This is the middle of a two-stage planetary reducer's case and the ring gear of both stages. Each stage must give 5:1 with an 18-tooth sun; the planets have 26 teeth of module 0.6, shifted outward by 0.24 modules, on a 13.5 mm radius.

Back from the front face, a 44.98 mm flange boss enters 9 mm, a 44 mm disc turns from 9.5 to 20.5, and planets run from 21.1 to 34.5 and from 41.7 to 50.1. A 44.5 x 0.5 mm wear plate follows, then the adapter's 44.96 mm pilot, 3.2 mm long, with its face at 54. Both pilots' O-rings stand out to 45.4 mm. At each end four M4 screws reach in 10 mm on a 52 mm circle, with a 3 mm dowel 22.5 degrees from one. The case reacts 31 N m, doubled in a stop, in a 70 mm opening; 1,500 a year.

A ratio of 5 with an 18-tooth sun needs 72 ring teeth. I cut them straight into the case, so the torque passes no extra joint. The material is 42CrMo4 tube, tempered before cutting, then turned, broached and blackened.

The teeth's root is 44.4 mm across and the pilot bores are 45, so one broach passes right through. The front bore is 20.9 mm deep, which clears the turning disc by 0.4 mm, and the rear one 3.8, which leaves the wear plate 0.1 mm of play. The ring's tips stop at 42 mm; these short teeth clear the planets' root fillets.

Outside I take 62 mm. The M4 threads then have 1.5 mm of steel toward the pilot bore and 3 mm outside. They are 12 mm deep in 15 mm drillings. Each mouth opens to 45.5 mm over its first 0.5 mm, just wider than the O-rings, and leads them in.

CAD program (CadQuery, mm):

```python
"""Ring housing. z = 0 is the face on the output flange."""

import math
import cadquery as cq

BODY_D = 62
PILOT_D = 45  # H7 bore in each end of the housing
PRESS = 0.02  # interference of the dowels, whose m6 adds up to 0.008
REAM_STOCK = 0.2  # on the diameter, for reamer and broach
EDGE = 0.4  # chamfer of outside edges
BREAK = 0.3  # chamfer of small edges and of the mouths of holes
BOLT_CIRCLE = 52
BOLTS = 4
DRILL_POINT = 140  # blind holes end in a carbide drill's point
SEAL_LEAD_L, SEAL_LEAD_H = 0.5, 0.25  # the mouths of the housing lead the rings in
SCREW_D = 4
SCREW_CORE = 3.3
CASE_THREAD = 12
CASE_DRILL = 15
DOWEL_D = 3
DOWEL_IN = 6  # pressed so far into the housing
DOWEL_SPARE = 1  # the holes are this much deeper than the dowel goes
DOWEL_SEAT_L = DOWEL_IN + DOWEL_SPARE
DOWEL_ANGLE = 22.5  # as seen from each end of the housing
OUT_W = 10
RIM_T = 10.5
SPIGOT_H = 3.5
RIB_T = 3
BOSS_L = 2 * OUT_W + RIB_T - SPIGOT_H - RIM_T
MODULE = 0.6
PRESSURE_ANGLE = 20
RING_TEETH = 72
RING_SHIFT = -0.215
BACKLASH = 0.04  # in each mesh, half off each wheel; with the needles' play, under 20 minutes of arc at the shaft
RING_ROUND = 0.08  # height of the rounded root between the ring's teeth
RING_TIP_D = 42  # short teeth, which clear the planets' root fillets
RING_ROOT_D = MODULE * (RING_TEETH + 2.5 + 2 * RING_SHIFT)
DISC_T = 11
STRIP_T = 0.5
WEAR_PLAY = 0.1  # behind the plate, so that the adapter seats on the housing
SHOULDER_T = 0.5
HOUSING_L = 54
ADAPTER_PILOT_L = 3.2
FRONT_BORE_L = BOSS_L + SHOULDER_T + DISC_T + 0.4
REAR_BORE_L = ADAPTER_PILOT_L + WEAR_PLAY + STRIP_T


def polar(radius, angle):
    return radius * math.cos(math.radians(angle)), radius * math.sin(math.radians(angle))


def half_section(*corners):
    """The sketch of a turned piece, through corners (diameter, z)."""
    return cq.Workplane("XZ").polyline([(d / 2, z) for d, z in corners]).close()


def point_length(d):
    return d / 2 / math.tan(math.radians(DRILL_POINT / 2))


def blind_hole(d, depth, core, drilled, mouth=BREAK):
    """The room of a blind hole below z = 0, with its chamfer and the drill's point; a tapped or reamed one has a deeper core."""
    steps = [(d, -depth), (core, -depth), (core, -drilled)]
    point = (0, -drilled - point_length(core))
    return half_section((0, 0), (d + 2 * mouth, 0), (d, -mouth), *steps, point).revolve(360, (0, 0, 0), (0, 1, 0))


def flank(teeth, thickness, low, high):
    """Points (radius, angle from the tooth's middle) of an involute flank; it runs radially under the base circle."""
    alpha = math.radians(PRESSURE_ANGLE)
    base = MODULE * teeth / 2 * math.cos(alpha)
    foot = thickness / (MODULE * teeth) + math.tan(alpha) - alpha
    first, last = (math.sqrt(max((r / base) ** 2 - 1, 0)) for r in (low, high))
    rolls = [math.sqrt(first**2 + (last**2 - first**2) * k / 5) for k in range(6)]
    points = [(base * math.hypot(1, roll), math.degrees(foot - roll + math.atan(roll))) for roll in rolls]
    return [(low, points[0][1])] * (low < base - 0.1) + points


def toothed(teeth, points, root, tip):
    """The sketch of a wheel with that flank between the radii root and tip; a tooth stands on +x."""
    pitch = 360 / teeth
    low, foot = points[0]
    wheel = cq.Workplane("XY").moveTo(*polar(low, -foot))
    for k in range(teeth):
        rising = [polar(r, k * pitch - a) for r, a in points]
        falling = [polar(r, k * pitch + a) for r, a in reversed(points)]
        wheel = (
            wheel.spline(rising[1:], includeCurrent=True)
            .threePointArc(polar(tip, k * pitch), falling[0])
            .spline(falling[1:], includeCurrent=True)
            .threePointArc(polar(root, (k + 0.5) * pitch), polar(low, (k + 1) * pitch - foot))
        )
    return wheel.close()


def tooth_thickness(shift):
    """On the reference circle, without backlash."""
    return MODULE * (math.pi / 2 + 2 * shift * math.tan(math.radians(PRESSURE_ANGLE)))


RING_FLANK = flank(RING_TEETH, tooth_thickness(RING_SHIFT) + BACKLASH / 2, RING_TIP_D / 2, RING_ROOT_D / 2 - RING_ROUND)

bore, front, rear = RING_TIP_D - REAM_STOCK, -FRONT_BORE_L, REAR_BORE_L - HOUSING_L
mouth = PILOT_D + 2 * SEAL_LEAD_H
outside = [
    (mouth, 0),
    (BODY_D - 2 * EDGE, 0),
    (BODY_D, -EDGE),
    (BODY_D, EDGE - HOUSING_L),
    (BODY_D - 2 * EDGE, -HOUSING_L),
    (mouth, -HOUSING_L),
]
inside = [
    (PILOT_D, SEAL_LEAD_L - HOUSING_L),
    (PILOT_D, rear),
    (bore + 2 * EDGE, rear),
    (bore, rear + EDGE),
    (bore, front - EDGE),
    (bore + 2 * EDGE, front),
    (PILOT_D, front),
    (PILOT_D, -SEAL_LEAD_L),
]
housing = half_section(*outside, *inside).revolve(360, (0, 0, 0), (0, 1, 0))

screw_hole = blind_hole(SCREW_D, CASE_THREAD, SCREW_CORE, CASE_DRILL).val()
dowel_hole = blind_hole(DOWEL_D - PRESS, DOWEL_SEAT_L, DOWEL_D - REAM_STOCK, DOWEL_SEAT_L + DOWEL_SPARE)
holes = (
    cq.Workplane("XY")
    .polarArray(BOLT_CIRCLE / 2, 0, 360, BOLTS)
    .eachpoint(lambda loc: screw_hole.moved(loc))
    .add(dowel_hole.translate((*polar(BOLT_CIRCLE / 2, DOWEL_ANGLE), 0)))
)
housing = housing.cut(holes)
housing = housing.cut(holes.rotate((0, 0, 0), (1, 0, 0), 180).translate((0, 0, -HOUSING_L)))

housing = housing.cut(toothed(RING_TEETH, RING_FLANK, RING_TIP_D / 2, RING_ROOT_D / 2).extrude(-HOUSING_L))

result = housing
```
